This gear takes the drive from a servo motor in the forearm-roll gearbox of a welding robot. Two more reducing stages follow it.

- Driving pinion: 18 teeth, module 1, 20 degrees, 15 mm wide, 33 mm from this gear's axis.
- Shaft: 12 mm seat, 0.03 mm oversize for a press fit, with a parallel key 4 x 4 x 12 mm that stands 2 mm out of it. The seat ends at a 14 mm shoulder. A bearing begins 16 mm from that shoulder.
- The housing leaves a radius of 27 mm around the axis.
- Torque on this shaft: 1.9 N m rated, 4.6 N m peak, both ways, at up to 1,700 rpm.
- The later stages divide play here by 28.6 at the output.
- Runs in grease; 500 a year.

A centre distance of 33 mm with module 1 and 18 teeth leaves 48 teeth for this wheel, 50 mm over the tips. That clears the housing by 2 mm.

The load is light. At peak the teeth carry 4.6 / 0.024 = 190 N, which is about 34 MPa at the root over a 14 mm face. Wear counts more, because this is the fastest mesh, so I use 16MnCr5, hobbed, case-hardened and ground.

The blank is a plain disc, 14 mm thick throughout. The full-width bore supports the whole 12 mm key and stops 2 mm short of the bearing. The keyway is broached through, 2.2 mm deep, so the key doesn't touch its floor. The key alone could carry the peak torque, at under 50 MPa.

The teeth are thinned by 0.02 mm for free running. Play in this stage hardly shows at the output, so it needs no adjustment.

CAD program (FreeCAD, mm):

```python
"""J4 first wheel."""

import math
import FreeCAD as App
import Part
from FreeCAD import Vector


def polar(r, angle):
    return Vector(r * math.cos(math.radians(angle)), r * math.sin(math.radians(angle)), 0)


BACKLASH = 0.02
MODULE, FACE = 1, 14  # the wheel's module and its width
J4_FIRST = 48
COUNTER_KEY = (4, 12)


def gear(teeth, module, width, backlash=BACKLASH):
    """A gear with involute teeth of 20 degrees; one stands on +x."""
    pitch = module * teeth / 2
    base, root, tip = pitch * math.cos(math.radians(20)), pitch - 1.25 * module, pitch + module
    start = max(base, root + 0.2 * module)
    radii = (root, start, (start + pitch) / 2, pitch, (pitch + tip) / 2, tip)

    def involute(r):
        t = math.acos(min(base / r, 1))
        return math.degrees(math.tan(t) - t)

    def half(r):
        return 90 / teeth - math.degrees(backlash * module / 2 / pitch) + involute(pitch) - involute(r)

    def flank(k, s):
        return [polar(r, 360 * k / teeth + s * half(r)) for r in radii]

    edges = []
    for k in range(teeth):
        up, down = flank(k, -1), flank(k, 1)[::-1]
        edges += [
            Part.LineSegment(up[0], up[1]).toShape(),
            Part.Arc(up[1], up[2], up[3]).toShape(),
            Part.Arc(up[3], up[4], up[5]).toShape(),
            Part.LineSegment(up[5], down[0]).toShape(),
            Part.Arc(down[0], down[1], down[2]).toShape(),
            Part.Arc(down[2], down[3], down[4]).toShape(),
            Part.LineSegment(down[4], down[5]).toShape(),
            Part.LineSegment(down[5], flank(k + 1, -1)[0]).toShape(),
        ]
    return Part.Face(Part.Wire(edges)).extrude(Vector(0, 0, width))


def keyway_depth(shaft, key):
    return shaft / 2 + key / 2 + 0.2


shaft = 12
key = COUNTER_KEY[0]
bore = shaft / 2
c = 0.2  # broken edges of the bore

part = gear(J4_FIRST, MODULE, FACE)
part = part.cut(Part.makeCylinder(bore, FACE))
part = part.cut(Part.makeCone(bore + c, bore, c))
part = part.cut(Part.makeCone(bore, bore + c, c, Vector(0, 0, FACE - c)))
part = part.cut(Part.makeBox(keyway_depth(shaft, key), key, FACE, Vector(0, -key / 2, 0)))

result = part
Part.show(result)
```
